Support for the front journal of a lead screw, where it leaves the gearbox of a small actuator.

Requirements:
- Journal: 3.97 mm, steel, 630 rpm, with up to 45 N of side load at peak, from the gears and the nut.
- A thrust ball bearing, 4 x 8 x 3.5 mm, pushes forward against this piece with 128 N, or 190 N in a jam.
- Seat: a hole of 5.6 mm through a plastic wall. Take the bearing's front face as zero: the wall runs from 0.4 to 1.5 mm.
- The drive nut stops against the wall's far face, at 1.5 mm, and must never touch this piece.
- The pocket round the bearing is 8.2 mm wide.
- The screw's thread, 3.94 mm over its crests, is passed through at assembly.
- Greased for life; 5,000 a year.

A steel journal turning in plastic under that side load would wear its hole, so this is a phosphor bronze bush, turned, reamed and parted off in one chucking. That keeps the bore square to the flange.

The bore is 4.0 mm: 0.03 mm of play on the journal, and just wide enough for the thread to pass. Over 1.4 mm of length, 45 N makes about 8 MPa, which greased bronze bears at this speed.

An 8 mm flange, 0.4 mm thick, backs the full thrust washer and carries its load into the wall, so the press fit does not have to. The wall sees 128 N on about 25 mm², or 5 MPa. The shank is 5.65 mm, 0.05 mm over its hole, with a 0.3 mm bevel to start it. The bush ends 0.1 mm below the wall's far face, out of the nut's reach.

The part in build123d (millimetres):

```python
"""Screw bush. Front bearing of the screw; its flange backs the thrust bearing."""

from build123d import *

LEAD_IN = 0.3
PLATE_X = 14.6
END_PLAY = 0.1
OUTPUT_X, OUTPUT_W = 7.2, 2
FRONT_THRUST = (4, 8, 3.5)
SCREW_COLLAR_L = 0.4
SCREW_BUSH_D, SCREW_FLANGE_T = 5.6, 0.4
FRONT_THRUST_X = OUTPUT_X + OUTPUT_W + SCREW_COLLAR_L
SCREW_BUSH_X = FRONT_THRUST_X + FRONT_THRUST[2]
PRESS = 0.05  # interference of the bushes


def outline(plane, points, radius=0):
    anticlockwise = sum(a[0] * b[1] - a[1] * b[0] for a, b in zip(points, points[1:] + points[:1])) > 0
    with BuildSketch(plane) as sketch:
        Polygon(*(points if anticlockwise else points[::-1]), align=None)
        if radius:
            fillet(sketch.vertices(), radius)
    return sketch.sketch


def turned(points):
    """Half section (radius, z) of a round piece."""
    return outline(Plane.XZ, points)


SCREW_BUSH_L = PLATE_X - END_PLAY - SCREW_BUSH_X

bore, shank, flange = FRONT_THRUST[0] / 2, (SCREW_BUSH_D + PRESS) / 2, FRONT_THRUST[1] / 2
section = [(bore, 0), (flange, 0), (flange, SCREW_FLANGE_T), (shank, SCREW_FLANGE_T), (shank, SCREW_BUSH_L - LEAD_IN), (shank - LEAD_IN, SCREW_BUSH_L), (bore, SCREW_BUSH_L)]
with BuildPart() as bush:
    revolve(turned(section), Axis.Z)

result = bush.part
```
